A circuit breaker's welded frame stands on a wheeled tray. This part joins the two at each of four corners.

- Datum: the underside of the frame's sheet, z = 0, with z up. The sheet is 4 mm thick and has an 18.2 mm hole.
- The tray's top lies at z = -5.5. It is 3 mm thick, with an 11 mm hole on the same axis.
- An M10 x 20 screw comes up through the tray. Only its head can be reached once the frame is closed, so nothing may need holding from above.
- The racking screw pushes on the tray with an estimated 8.5 kN at most, and the frame may be stuck: 8.5/4 = 2.1 kN sideways at each corner.
- The frame and what it carries weigh less than 150 kg.
- We need 4,000 a year, for indoor use.

One turned piece does three jobs here: it spaces the tray from the frame, takes the side load and holds the thread. I turn it from S235 bar, which welds well to the frame, and tap it after welding so that heat can't spoil the thread.

A collar 28 mm across and 5.5 mm high fills the gap and bears on both sheets. The 18 mm spigot drops into the frame's 18.2 mm hole, which places the boss before it is welded. It is 10 mm long, so 6 mm stands above the sheet and leaves a corner for a fillet weld.

The M10 thread runs right through, 15.5 mm or one and a half diameters, and no loose nut is needed inside the frame.

The side load acts 5.5 mm below the frame: 2,125 x 5.5 = 11.7 N m. Even if the spigot took it alone, its section of 18 mm outside and 10 mm inside would see 23 N/mm².

CAD program (build123d, mm):

```python
"""Frame boss."""

from functools import cache
from build123d import *

TRAY_TOP = 47.5
FRAME_BOTTOM = 53
CUT = Mode.SUBTRACT
WAYS = {"x": (1, 0, 0), "y": (0, 1, 0), "z": (0, 0, 1), "-x": (-1, 0, 0), "-y": (0, -1, 0), "-z": (0, 0, -1)}
ORIGIN = (0, 0)


def across(axis, at=0):
    """The sketch plane across an axis. Its coordinates are (y, z), (x, z) or (x, y)."""
    return {"x": Plane.YZ.offset(at), "y": Plane.XZ.offset(-at), "z": Plane.XY.offset(at)}[axis]


def outline(corners):
    """A polygon. A third number rounds its corner."""
    with BuildSketch() as sketch:
        ordered = corners if sum(a[0] * b[1] - a[1] * b[0] for a, b in zip(corners, [*corners[1:], corners[0]])) > 0 else corners[::-1]
        Polygon(*[corner[:2] for corner in ordered], align=None)
        for u, v, *radius in corners:
            if radius and radius[0]:
                fillet(sketch.vertices().sort_by_distance((u, v, 0))[0], radius[0])
    return sketch.sketch


def pad(axis, section, start, end, mode=Mode.ADD):
    """Extrudes a sketch, or the polygon of a list of corners, along an axis."""
    sketch = outline(section) if isinstance(section, list) else section
    extrude(across(axis, min(start, end)) * sketch, abs(end - start), dir=WAYS[axis], mode=mode)


def boss(axis, diameter, start, end, centres=(ORIGIN,), mode=Mode.ADD):
    with BuildSketch() as circles:
        with Locations(*centres):
            Circle(diameter / 2)
    pad(axis, circles.sketch, start, end, mode)


def drill(axis, diameter, start, end, centres=(ORIGIN,)):
    boss(axis, diameter, start, end, centres, CUT)


def turn(axis, profile, mode=Mode.ADD):
    """Revolves corners (radius, place along the axis) about that axis."""
    plane = {"x": Plane.YX, "y": Plane.XY, "z": Plane.XZ}[axis]
    revolve(plane * outline(profile), Axis((0, 0, 0), WAYS[axis]), mode=mode)


def stepped(start, *steps, lead_in=0.5):
    """The profile of a shaft from steps (diameter, end), with both ends chamfered. A third number rounds a step's corners."""
    corners, at = [], start
    for diameter, end, *radius in steps:
        corners += [(diameter / 2, at, *radius), (diameter / 2, end, *radius)]
        at = end
    first, last = corners[0][0], corners[-1][0]
    return [(0, start), (first - lead_in, start), (first, start + lead_in), *corners[1:-1], (last, at - lead_in), (last - lead_in, at), (0, at)]


@cache
def make_frame_boss():
    with BuildPart() as spacer:
        turn("z", stepped(TRAY_TOP - FRAME_BOTTOM, (28, 0), (18, 10)))
        drill("z", 10, -10, 10)
    return spacer.part


result = make_frame_boss()
```
